Design the cover for the AAA cell in the roof of a child's toy. Origin: centre of the opening, level with the roof; y rear, z up, mm.

- Opening 51 by 12.4. The cell, along x, comes up to z -1.5.
- The roof behind the opening is 1.2 thick, with pockets beneath it 1.6 deep at x 0 (5.6 wide) and x ±17.5 (8.6 wide).
- In front, two round seats Ø8 at (±16.5,-10.6), floors at z -3.2, open into the bay. M2 nuts lie below, top at z -7.5.
- At both ends of the bay, from x ±23.9 outward, the contacts' rails stand up to z -1.2 and carry the cover.
- Screws: M2 by 8, head Ø4, with a waist Ø1.2 and 5.2 long under the head.
- Only a tool may open it, and the screws must stay with the cover.
- It must hold when prised up with 30 N at y -5.
- The box is see-through, and the cover should match.

Prising decides the fixing. Three tongues hook under the rear roof and two screwed tabs hold the front. About two thirds of the 30 N, 20 N, goes to the tabs, or 10 N a screw. A rib 2.5 mm deep along the front edge stiffens the span between them, just where the load acts. I expect about 0.5 mm of lift, to be tested.

The door is clear ABS, moulded 1.2 mm thick to lie flush, with 0.2 mm of gap all round. The tongues are 1.3 mm thick, reach 1.1 mm under the roof and take the other 10 N.

Each screw hole is moulded at 1.7 mm, under the 2 mm thread. The screw is driven through it once; after that it turns freely on its waist and can't fall or be pulled out. The thread comes back only if the head is lifted and unscrewed at the same time. The heads sit in 4.4 mm wells.

CAD program (CadQuery, mm):

```python
"""Battery door. Held at five places: three tongues under the rear rim, and a screw in each tab.
The brief's origin lies at (0, 17.3, 31.2) here; the axes point the same way."""

import math

import cadquery as cq

WALL = 1.2
TOP_Z = 31.2
CELL_Y = 17.3
ROOF_Z = TOP_Z - WALL
BAY_L = 51
BAY_W = 12.4
DOOR_GAP = 0.2
DOOR_RIB_Y, DOOR_RIB_T, DOOR_RIB_H, DOOR_RIB_L = CELL_Y - 5, 1.1, 2.5, 46.5
TAB_X, TAB_Y, TAB_D, TAB_Z, TAB_WELL, TAB_BLEND = 16.5, 6.7, 7.6, 28, 4.4, 1
TABS = [(TAB_X, TAB_Y), (-TAB_X, TAB_Y)]
TONGUES, TONGUE_L, TONGUE_T, TONGUE_PLAY = [(-17.5, 8), (0, 5), (17.5, 8)], 1.3, 1.3, 0.15  # x and width
KEEPER_D = 1.7


def tab_outline(x, y, z, inset):
    """One of the door's two tabs, blended into its front edge; the inset narrows it all round."""
    front = CELL_Y - BAY_W / 2 + DOOR_GAP - TAB_Y
    half, edge, blend = TAB_D / 2 - inset, front + inset, TAB_BLEND + inset
    wide, back = TAB_D / 2 + 1.5 * TAB_BLEND - inset, front + 0.8 - inset
    mid = blend * (1 - math.sqrt(0.5))
    return (
        cq.Workplane("XY", origin=(x, y, z))
        .moveTo(wide, back)
        .lineTo(wide, edge)
        .lineTo(half + blend, edge)
        .threePointArc((half + mid, edge - mid), (half, edge - blend))
        .lineTo(half, 0)
        .threePointArc((0, -half), (-half, 0))
        .lineTo(-half, edge - blend)
        .threePointArc((-half - mid, edge - mid), (-half - blend, edge))
        .lineTo(-wide, edge)
        .lineTo(-wide, back)
        .close()
        .val()
    )


rear = CELL_Y + BAY_W / 2 - DOOR_GAP
plate = cq.Sketch().rect(BAY_L - 2 * DOOR_GAP, BAY_W - 2 * DOOR_GAP).vertices().fillet(0.5)
door = cq.Workplane("XY", origin=(0, CELL_Y, TOP_Z)).placeSketch(plate).extrude(-WALL, taper=3)

tab_inset = (TOP_Z - TAB_Z) * math.tan(math.radians(3))
for x, y in TABS:
    tab = cq.Solid.makeLoft([tab_outline(x, y, TOP_Z, 0), tab_outline(x, y, TAB_Z, tab_inset)], True)
    door = door.union(cq.Workplane(obj=tab))

# rib along the front edge
door = door.union(
    cq.Workplane("XY", origin=(0, DOOR_RIB_Y, ROOF_Z))
    .rect(DOOR_RIB_L, DOOR_RIB_T)
    .extrude(-DOOR_RIB_H, taper=1)
)

for x, width in TONGUES:  # they hook under the roof
    root = cq.Workplane("XY", origin=(x, rear - 2, ROOF_Z - 0.5)).box(
        width, 1.9, 0.5, centered=(True, False, False)
    )
    tongue = cq.Workplane("XY", origin=(x, rear - 2, ROOF_Z - TONGUE_PLAY - TONGUE_T)).box(
        width, TONGUE_L + 2, TONGUE_T, centered=(True, False, False)
    )
    door = door.union(root.union(tongue))

# each screw is driven once through its narrow hole, which then keeps it by the waist
door = (
    door.copyWorkplane(cq.Workplane("XY", origin=(0, 0, TOP_Z)))
    .pushPoints(TABS)
    .cboreHole(KEEPER_D, TAB_WELL, TOP_Z - TAB_Z - WALL)
)

result = door
```
